This part covers a polycarbonate freezer box of 100 capped tubes, and users must find a tube's place with it on. Take the base's rim as height zero and the box's centre as plan datum.

The base is 133 mm square, with 4 mm bevels on two neighbouring corners. Tabs 5 mm high stand on its rim, outer faces 65.1 mm out: one at each corner, one mid-side except on the bevelled side. Caps are 13 mm across on a 13 mm grid, ten by ten, with tops up to 21.4 mm; an outer cap on a 10.5 mm tube can lean out to 65.9 mm. The next box puts 15 N on the border and has four feet, 37.2 × 1.7 mm and 0.5 mm high, centred 61.5 mm out along each side.

Stay within 133 mm square and 23.5 mm high. It must lift off with under 1 N, fit one way only, and let gas and steam through. Service runs from -190 °C to 121 °C steam, with ethanol wipes. We need 100,000 a year.

Users must find places with it on, so it is clear. It must shrink with the base, so it is polycarbonate, injection moulded in a polished tool.

The 1.2 mm skirt clears the tabs by 0.2 mm a side, so only the lid's own weight, 0.46 N, resists lifting. Ten flutes inside each side, 0.2 mm deep, give upright outer caps 0.3 mm of room. A 30 degree lead-in opens the mouth to 66.0 mm and rights a leaning one.

Two bevels match the base. A rib inside the bevelled side lands on a mid-side tab if the lid is turned wrongly, and holds that side 5 mm high.

The panel is 1.6 mm thick, leaving 0.5 mm over the tallest cap. Four slots, 38 × 2.5 mm, take the feet above and pass gas, helped by two 6 mm vents. Nine sunk lines each way mark rows and columns. The gate sits in a 0.3 mm well on the border, off the window and below the next box.

The model, in build123d:

```python
"""Lid."""

from math import sqrt
from build123d import *

SIDE, HEIGHT = 133, 52  # cryobox, outside
PLACES, PITCH = 10, 13
BEVEL = 4  # two bevelled corners key the lid
CORNER_R, EDGE_R, INSIDE_R = 2.5, 1, 0.5
DRAFT, STEEP_DRAFT, RECESS_DRAFT = 0.5, 3, 45
RIM_Z = 28.5
LID_H, SKIRT = HEIGHT - RIM_Z, 1.2
PANEL = 1.6  # it leaves 48.5 over the floor, for tubes to 48
LAND, MOUTH_ANGLE, MOUTH_H = 0.5, 30, 1.5  # the skirt's lead-in rights a leaning tube
FLUTE_R, FLUTE_W, FLUTE_DEPTH = 24, 6.5, 0.2
VENT_D, VENT_X, VENT_Y = 6, -57.5, 32
SLOT_L, SLOT_W, SLOT_AT = 38, 2.5, 61.5
FIELD_INSET, FIELD_DEPTH = 4.5, 0.05
LINE_L, LINE_W, LINE_DEPTH = 118, 0.6, 0.15
RIB_W, RIB_H = 1, 0.8
WELL_D, WELL_DEPTH, WELL_X = 2, 0.3, -64.1  # it sinks the gate's mark in the border, over the rib


def outline(inset=0):
    """The plan of base and lid, bevelled on the -x side."""
    with BuildSketch() as plan:
        Rectangle(SIDE - 2 * inset, SIDE - 2 * inset)
        chamfer(plan.vertices().group_by(Axis.X)[0], BEVEL - inset * (2 - sqrt(2)))
        fillet(plan.vertices(), max(CORNER_R - inset, EDGE_R))
    return plan.sketch


def drafted(plan, start, end, angle=DRAFT):
    """A plan extruded from one height to another, narrowing on the way (widening, at a negative angle)."""
    prisms = [Solid.extrude(face, (0, 0, end - start)) for face in plan.faces()]
    lean = angle if end > start else -angle
    return [Pos(Z=start) * p.draft(p.faces().filter_by(Plane.XY, reverse=True), Plane.XY, lean) for p in prisms]


ceiling, field_z = LID_H - PANEL, LID_H - FIELD_DEPTH
with BuildSketch() as flute:  # one beside each outer cap
    Circle(FLUTE_R, align=(Align.MAX, Align.CENTER))
    Rectangle(FLUTE_W, FLUTE_W, mode=Mode.INTERSECT)
with BuildSketch() as openings:
    with Locations((VENT_X, -VENT_Y), (VENT_X, VENT_Y)):
        Circle(VENT_D / 2)
    with PolarLocations(SLOT_AT, 4):
        SlotOverall(SLOT_L, SLOT_W, rotation=90)
with BuildSketch() as rib:  # inside the keyed side; turned wrongly, it lands on a side tab
    with Locations((SKIRT - SIDE / 2, 0)):
        Rectangle(2 * RIB_H, RIB_W)
with BuildSketch() as rib_head:  # it runs on under the panel as far as the slot
    with Locations((SKIRT - SIDE / 2, 0)):
        Rectangle(SIDE / 2 - SKIRT - SLOT_AT - SLOT_W / 2, RIB_W, align=(Align.MIN, Align.CENTER))
with BuildSketch() as well:
    with Locations((WELL_X, 0)):
        Circle(WELL_D / 2)
with BuildSketch() as line:
    Rectangle(LINE_W, LINE_L)
with BuildPart() as lid:
    add(drafted(outline(), 0, LID_H))
    fillet(lid.edges().group_by(Axis.Z)[-1], EDGE_R)
    add(drafted(outline(SKIRT), 0, ceiling), mode=Mode.SUBTRACT)
    fillet(lid.edges(Select.LAST).group_by(Axis.Z)[-1], INSIDE_R)
    add(drafted(outline(LAND), 0, MOUTH_H, MOUTH_ANGLE), mode=Mode.SUBTRACT)
    with PolarLocations(SIDE / 2 - SKIRT + FLUTE_DEPTH, 4), GridLocations(0, PITCH, 1, PLACES):
        add(drafted(flute.sketch, 0, ceiling), mode=Mode.SUBTRACT)
    add(drafted(rib.sketch, 0, ceiling, -DRAFT))
    add(drafted(rib_head.sketch, ceiling, ceiling - RIB_H))
    add(drafted(openings.sketch, LID_H, ceiling, STEEP_DRAFT), mode=Mode.SUBTRACT)
    add(drafted(well.sketch, LID_H, LID_H - WELL_DEPTH, STEEP_DRAFT), mode=Mode.SUBTRACT)
    add(drafted(outline(FIELD_INSET), LID_H, field_z, RECESS_DRAFT), mode=Mode.SUBTRACT)
    with Locations(Rot(Z=0), Rot(Z=90)), GridLocations(PITCH, 0, PLACES - 1, 1):  # the scale of rows and columns
        add(drafted(line.sketch, field_z, field_z - LINE_DEPTH, RECESS_DRAFT), mode=Mode.SUBTRACT)

result = lid.part
```
